This part carries the moving end of a cable chain that sticks out past the edge of a carriage deck. From the deck's edge, the chain's end bracket, 90 mm long and 200 wide, lies from 20 to 110 mm outside, with two M6 screws 120 mm apart at its middle; inward, the deck has a slot 184 mm wide and 82 deep for the cables, and four M8 threads 20 and 60 mm in, 124 mm either side of the centreline, which also hold a sheet hood over the cables. The chain is 80 mm high, bends no tighter than a 150 mm radius, and its lower run has its middle 256.5 mm below the deck's top; the upper run carries itself and loads its end with about 200 N and 200 N m, and 20 brackets are needed a year.

The chain's end has no deck under it, so the part is a short cantilever that must leave the cable slot open. I cut it from 20 mm S355 plate: a 200 mm wide tongue under the chain, and two legs beside the slot that the hood's M8 screws clamp to the deck.

The thickness also sets the chain's height. The runs lie 256.5 + 20 + 40 = 316.5 mm apart, and the chain needs at least 300.

The legs are 47 mm wide. At the first screw holes they carry about 226 N m on 2 x 38 x 20 mm of steel, or 45 MPa. The M6 holes are tapped in the plate, so the chain can be unscrewed from above without a nut. The notch has 12 mm corner radii. One flat plate needs no welding.

The model, in OpenSCAD:

```openscad
// Chain bracket. Its underside lies on the deck at z = 0; x = 0 is 20 mm outside the deck's edge, and X points inward.

$fn = 96;

CLEAR_M8 = 9;  // ISO 273, medium
SHEET_T = 3;
TRACK_CHAIN_WIDTH = 200;
TRACK_CHAIN_END_L = 90;
CHAIN_MOVING_X = -630;
CHAIN_SCREW_Y = 60;
DECK_SLOT = [68, 184];
DECK_SLOT_R = 12;
CABLE_DOWN_X = -562;
CHAIN_BRACKET_T = 20;
HOOD_L = 100;
HOOD_FLANGE = 42;
HOOD_HALF = TRACK_CHAIN_WIDTH / 2 - SHEET_T;
HOOD_HOLES = grid([40, 80], [-124, 124]);
CHAIN_BRACKET_HOLES = grid([-TRACK_CHAIN_END_L / 2], [-CHAIN_SCREW_Y, CHAIN_SCREW_Y]);

function grid(xs, ys) = [for (x = xs, y = ys) [x, y]];

module holes(points, diameter) {
    for (p = points)
        translate(p)
            circle(d = diameter);
}

module rounded_rectangle(size, r) {
    offset(r = r)
        square([size[0] - 2 * r, size[1] - 2 * r], center = true);
}

linear_extrude(height = CHAIN_BRACKET_T)
    difference() {
        union() {
            translate([-TRACK_CHAIN_END_L, -TRACK_CHAIN_WIDTH / 2])
                square([TRACK_CHAIN_END_L, TRACK_CHAIN_WIDTH]);
            translate([0, -(HOOD_HALF + HOOD_FLANGE)])
                square([HOOD_L, 2 * (HOOD_HALF + HOOD_FLANGE)]);
        }
        translate([CABLE_DOWN_X - CHAIN_MOVING_X + DECK_SLOT[0] / 2, 0])
            rounded_rectangle([2 * DECK_SLOT[0], DECK_SLOT[1]], DECK_SLOT_R);
        holes(HOOD_HOLES, CLEAR_M8);
        holes(CHAIN_BRACKET_HOLES, 6);
    }
```
